- A fingertip presses this key in the side of a quadcopter's round body to work a small switch inside.
- All radii are from the body's upright axis, heights from the middle of the key's opening.
- Body wall: outside radius 30.5 mm, inside 29.2 mm at this height, closing in slightly upward.
- Opening: round-ended, 9.35 x 3.35 mm at the inner face, a little wider outside.
- Switch plunger: tip at radius 27.3 mm, 0.7 mm below the middle, travel 0.2 mm inward.
- Circuit board: edge at radius 26.9 mm, from 1.4 to 2.4 mm below the middle; it can take a hard push.
- The key goes in from inside the body and must not fall out or rattle the switch on.
- 200,000 a year.

A loose key trapped behind the wall needs no spring and no fastening: the switch pushes it back far enough to open the contact, and beyond that it may float. I mould it in ABS in one piece.

The cap is 9.05 x 3.05 mm at its root, which leaves about 0.15 mm a side in the opening, and it follows the body's curve 0.5 mm proud so that a finger finds it. Where it has floated in as far as the plunger, 0.2 mm is left, which a fingertip still feels. Its outer edge is rounded by 0.4 mm.

Behind the wall a flange of 11 x 4.4 mm, larger than the opening all round, keeps the key in. Its front follows the inside of the wall, and its flat back lies at radius 27.6 mm. That leaves 0.3 mm before the plunger, so tolerances can't hold the switch down. After 0.5 mm the switch has run its travel and stops the key. The flange reaches 2.2 mm below the middle, low enough to meet the board's edge, but only at 0.7 mm: the switch would have to give way by 0.2 mm before the board helped. A cap 0.7 mm proud would still stand out by those 0.2 mm, and a hard push would land on the switch. At 0.5 mm proud it is flush when the switch has run its travel, and the wall takes most of the rest of the fingertip's push: the cap has only 26 of the 150 mm² or so under a hard-pressed fingertip, so about a sixth still reaches the switch. Where tolerances widen the 0.3 mm gap, the fingertip must follow the cap a little below the wall to work the switch, which the first mouldings have to show.

The model, in CadQuery:

```python
"""Power key. Cap and flange follow the drum, the quadcopter's round body, whose axis is the piece's z. The key faces -x, and the middle of its opening lies at z = 15.2."""

from math import radians, tan
import cadquery as cq

RIB_DRAFT = 0.6
SKIRT_R, SKIRT_Z = 30.8, 11.0
RIM_R, DECK_Z = 25.4, 30.0
SKIRT_LEAN = 1.3
DRUM_WALL = 1.3
KEY_W, KEY_H, KEY_Z, KEY_PROUD, KEY_BACK = 9.0, 3.0, 15.2, 0.5, -27.6  # proud by the key's travel, so that the cap ends flush with the drum


def drum_r(z):
    """The drum's outside radius: a parabola from the skirt to the rim."""
    lean, rise = tan(radians(SKIRT_LEAN)), DECK_Z - SKIRT_Z
    return SKIRT_R - lean * (z - SKIRT_Z) - (SKIRT_R - RIM_R - lean * rise) * ((z - SKIRT_Z) / rise) ** 2


def drum(inset, z0, z1):
    mid = (z0 + z1) / 2
    handle = 2 * drum_r(mid) - (drum_r(z0) + drum_r(z1)) / 2
    return (
        cq.Workplane("XZ")
        .moveTo(0, z0)
        .lineTo(drum_r(z0) - inset, z0)
        .bezier([(handle - inset, mid), (drum_r(z1) - inset, z1)], includeCurrent=True)
        .lineTo(0, z1)
        .close()
        .revolve(360, (0, 0, 0), (0, 1, 0))
    )


back = cq.Plane(origin=(KEY_BACK, 0, KEY_Z), xDir=(0, -1, 0), normal=(-1, 0, 0))
flange = (
    cq.Workplane(back)
    .slot2D(KEY_W + 2, KEY_H + 1.4)
    .extrude(3)
    .intersect(drum(DRUM_WALL + 0.02, SKIRT_Z, DECK_Z))
)
key = (
    cq.Workplane(back)
    .slot2D(KEY_W + 0.05, KEY_H + 0.05)
    .extrude(5, taper=RIB_DRAFT)
    .intersect(drum(-KEY_PROUD, SKIRT_Z, DECK_Z))
    .faces("<X")
    .edges()
    .fillet(0.4)
    .union(flange)
)

result = key
```
